Design the drive wheel body of a robot lawn mower, 40,000 a year, on which a soft tyre about 38 mm wide is then moulded at a radius of about 85 mm. Positions count outward from the tyre's middle plane. A metal hexagon, 22 mm across flats and 14 mm long, drives the wheel and ends at 4 mm; the 10 mm shaft runs on to 7 mm, where an M5 screw with a 15 mm washer tightens on its end. A cap 139.8 mm across covers the screw. It stands on a face at 7 mm and snaps in with five barbs, 7 mm wide and 72° apart, which reach a radius of 70.6 mm and have their upper face at 10.3 mm; the owner must be able to prise it off. The wheel carries 260 N after a drop and 4.5 N·m at peak, outdoors, and its outer ring stays in sight.

Polypropylene is tough and light, and a polypropylene-based soft elastomer bonds to it in the mould. Injection moulding suits the number and gives the visible ring its colour.

A 3 mm web divides the wheel. Outside it is the cap's recess, inside it a hollow with ten ribs from hub to rim, so no section is thick. The hub is a hexagon socket 14 mm deep with a 3.1 mm wall. The web has a 10.3 mm hole for the shaft, so the washer lands on steel and the plastic is not squeezed until it creeps.

Five windows go through the web under the cap's barbs. The mould's core reaches through them and forms the catches at 10.4 mm, which saves slides. Flat catches would hook the barbs by 0.5 mm and never let them go, so the catches slope at 45°, from 10.4 mm at a radius of 70.6 mm up to 10.9 mm at the recess's wall, and push the barbs in as the cap is lifted.

A notch in the recess's edge would not help the owner: it would lie beside the cap's smooth skirt, which runs down to 7 mm, and a screwdriver would find nothing to lift. The cap needs a tongue on its edge, and its designer is asked for one 10 mm wide and 2.5 mm thick, which reaches out over the wheel's rim to a radius of 74 mm with its underside at 21 mm. The rim lies at 20 mm there, so a blade of 0.8 x 4 mm goes in flat under the tongue, however the cap is turned. The tyre leaves little room to lever, so the owner twists the blade: at 30° it stands 4·sin 30° + 0.8·cos 30° = 2.7 mm high, and in a gap of at most 1.3 mm it lifts the tongue by 1.4 mm. A barb is free after 0.6 mm. The tongue belongs beside a barb, not over it, with 12 mm between their middles, and the skirt under it must narrow toward its foot, so that the cap's mould needs no slide.

On the rim stand twelve keys about 0.5 mm high. At peak torque the tyre pulls with 4.5/0.085 = 53 N, and the keys carry it if the bond should fail.

CAD program (CadQuery, mm):

```python
"""Wheel."""

import math
import cadquery as cq

TYRE_HALF = 19
RING_R = 86
CAP_R = 70
CAP_TURNS = range(-92, 268, 72)
CAP_TAB = 8
CATCH_TOP = 10.4
WEB_Z, WEB_T, DRIVER_AF, DRIVER_LENGTH = 7, 3, 22, 14
SHAFT_D = 10


def tan(degrees):
    return math.tan(math.radians(degrees))


def oblong(x0, x1, y, root, tip, draft):
    """A bar from x0 to x1 and -y to y, raised from height root to height tip: true to size at its tip, wider at its root."""
    by = abs(tip - root) * tan(draft)
    return (
        cq.Workplane("XY", origin=((x0 + x1) / 2, 0, root))
        .rect(x1 - x0 + 2 * by, 2 * (y + by))
        .workplane(offset=tip - root)
        .rect(x1 - x0, 2 * y)
        .loft(ruled=True)
    )


def hexagon(af, root, tip, draft, r=0):
    """A hexagon raised from height root to height tip, with corners of radius r: true to size at its tip, wider at its root."""
    sections = []
    for z, by in ((root, abs(tip - root) * tan(draft)), (tip, 0)):
        section = cq.Sketch().regularPolygon((af + 2 * by) / math.sqrt(3), 6, 30)
        if r:
            section = section.vertices().fillet(r + by)
        sections.append(section.moved(cq.Location(cq.Vector(0, 0, z))))
    return cq.Workplane("XY").placeSketch(*sections).loft(ruled=True)


def lathe(profile):
    """An (r, z) profile turned about the wheel's axis."""
    return cq.Workplane("XZ").polyline(profile).close().revolve(360, (0, 0), (0, 1))


def turned(shape, degrees):
    return shape.rotate((0, 0, 0), (0, 0, 1), degrees)


def wheel_rim():
    # The face that the tyre is moulded on, with keys that carry the torque
    barrel = lathe([(0, -TYRE_HALF), (RING_R - 1.2, -TYRE_HALF), (RING_R - 0.7, TYRE_HALF - 2), (RING_R, TYRE_HALF - 2), (RING_R, TYRE_HALF), (CAP_R, TYRE_HALF + 1), (0, TYRE_HALF + 1)])
    key = oblong(RING_R - 3, RING_R - 0.5, 1.5, TYRE_HALF - 1.5, -TYRE_HALF + 4, 0.5)
    for a in range(0, 360, 30):
        barrel = barrel.union(turned(key, a), clean=False)
    return barrel


def wheel_catches():
    """A window through the web under each of the cap's barbs: the mould's core reaches through it and forms the catch, whose slope of 45 degrees lets the barb go."""
    ring = lathe([(CAP_R - 2, WEB_Z - WEB_T - 1), (CAP_R + 1.1, WEB_Z - WEB_T - 1), (CAP_R + 0.9, CATCH_TOP - 0.3), (CAP_R, CATCH_TOP + 0.6), (CAP_R - 1.6, CATCH_TOP + 0.6)])
    catch = ring.intersect(oblong(0, RING_R, CAP_TAB / 2 + 0.6, 0, CATCH_TOP + 1, 2), clean=False)
    return [turned(catch, turn + CAP_TURNS.step / 2) for turn in CAP_TURNS]


socket = WEB_Z - WEB_T
wheel = wheel_rim()
recess = lathe([(0, WEB_Z), (CAP_R + 0.05, WEB_Z), (CAP_R + 0.4, TYRE_HALF + 2), (0, TYRE_HALF + 2)])  # the cap's recess
wheel = wheel.cut(recess, clean=False)

# The inner side is hollow between hub, ribs and rim
hollow = lathe([(0, -TYRE_HALF - 1), (RING_R - 3.5, -TYRE_HALF - 1), (RING_R - 4.1, TYRE_HALF - 2.2), (CAP_R + 3.6, TYRE_HALF - 1.8), (CAP_R + 3.3, socket), (0, socket)])
rib = oblong(DRIVER_AF / 2, RING_R - 2, 0.8, TYRE_HALF, socket - DRIVER_LENGTH + 2, 0.5)
hub = hexagon(DRIVER_AF + 6.4, socket + 1, socket - DRIVER_LENGTH, 0.5, r=3)
hollow = hollow.cut(hub, clean=False)
for a in range(18, 360, 36):
    hollow = hollow.cut(turned(rib, CAP_TURNS.start + a), clean=False)
wheel = wheel.cut(hollow, clean=False)

for catch in wheel_catches():
    wheel = wheel.cut(catch, clean=False)

driver = hexagon(DRIVER_AF + 0.15, socket - DRIVER_LENGTH - 1, socket, 0.5)
shaft = cq.Workplane("XY", origin=(0, 0, socket - 1)).circle((SHAFT_D + 0.3) / 2).extrude(WEB_T + 2)
wheel = wheel.cut(driver, clean=False).cut(shaft, clean=False)

result = wheel
```
